Four legs hold up the inner frame of a benchtop optical comparator, hidden inside its lower cover in dry indoor air. One design has to serve all four corners, so we need 800 a year.

Measure from the middle of the leg's foot. It stands on a flat steel shoe, 30 x 70 mm, with screw heads starting 20 mm either side of the middle along its length. At 296.4 mm up it meets the underside of a steel angle rail, 30 x 30 x 4 mm. The rail's other flange hangs down along the leg's outer side, 12.5 mm from the middle. A 25 mm square cross tie meets the inner side at 103.6 mm. Two of the legs also carry a stick-on cable mount, 19 mm square, on that inner side.

Together the legs carry about 28 kg. Allow 200 N sideways at the rail, shared by all four, for somebody leaning on the housing.

The leg needs flat sides for a rail, a tie and a cable mount, and some stiffness against a sideways push. Square tube in S235 gives both, welds easily to the steel around it and only has to be sawn to 296.4 mm, drilled once and bevelled on one edge.

I use 25 x 25 x 1.5 mm. Its outer corners have a 3 mm radius, which leaves a flat of 25 - 2 × 3 = 19 mm, just enough for the cable mount. It also matches the tie's width and lies against the rail's hanging flange. A rolled 30 x 30 x 4 angle has a root radius of about 5 mm, so with a square top tight under the rail the leg would stand about 5 mm off that flange. The outer top edge is therefore bevelled 5 mm at 45°, which just clears the radius. Between bevel and radius a gap of at most 5 × (1 - cos 45°) = 1.5 mm is left, hidden in the rail's corner; the welds on the leg's front and rear sides close its ends.

The weight is only 28 × 9.81 / 4 = 69 N a leg. The push matters more: 50 N × 296 mm / 970 mm³ is about 15 MPa at the foot, far below the 235 MPa yield.

Shoe and rail close both ends when they are welded on. A 3 mm hole through one wall, 30 mm above the foot, lets the heated air out. It is in the front side, or in the rear side of legs turned half round to bring the bevel outward; neither rail nor tie touches these sides.

The model, in CadQuery:

```python
"""Frame leg."""

import cadquery as cq

THIN = 1.21
PAD_Z = 60
ANGLE_T = 4
TUBE = 25
TUBE_T = 1.5
TUBE_VENT_AT, TUBE_VENT_D = (0, 0, 30), 3  # lets the air out in welding
BEVEL = 5  # clears the root radius of the rail
SHOE_T = 6.35
COVER_TOP = 368
ANGLE_TOP = COVER_TOP - THIN


def slab(size, radius, height):
    return (
        cq.Workplane("XY")
        .rect(*size)
        .extrude(height)
        .edges("|Z")
        .fillet(radius)
    )


length = ANGLE_TOP - ANGLE_T - PAD_Z - SHOE_T

bore = slab((TUBE - 2 * TUBE_T, TUBE - 2 * TUBE_T), TUBE_T, length)
vent = cq.Workplane("XZ", origin=TUBE_VENT_AT).circle(TUBE_VENT_D / 2).extrude(TUBE)
# takes off the outer top edge, at +x; it reaches past the tube on all sides
bevel = (
    cq.Workplane("XZ")
    .polyline([
        (TUBE / 2 - 2 * BEVEL, length + BEVEL),
        (TUBE / 2 + BEVEL, length - 2 * BEVEL),
        (TUBE / 2 + BEVEL, length + BEVEL),
    ])
    .close()
    .extrude(TUBE, both=True)
)

tube = slab((TUBE, TUBE), 2 * TUBE_T, length).cut(bore).cut(vent).cut(bevel)

result = tube
```
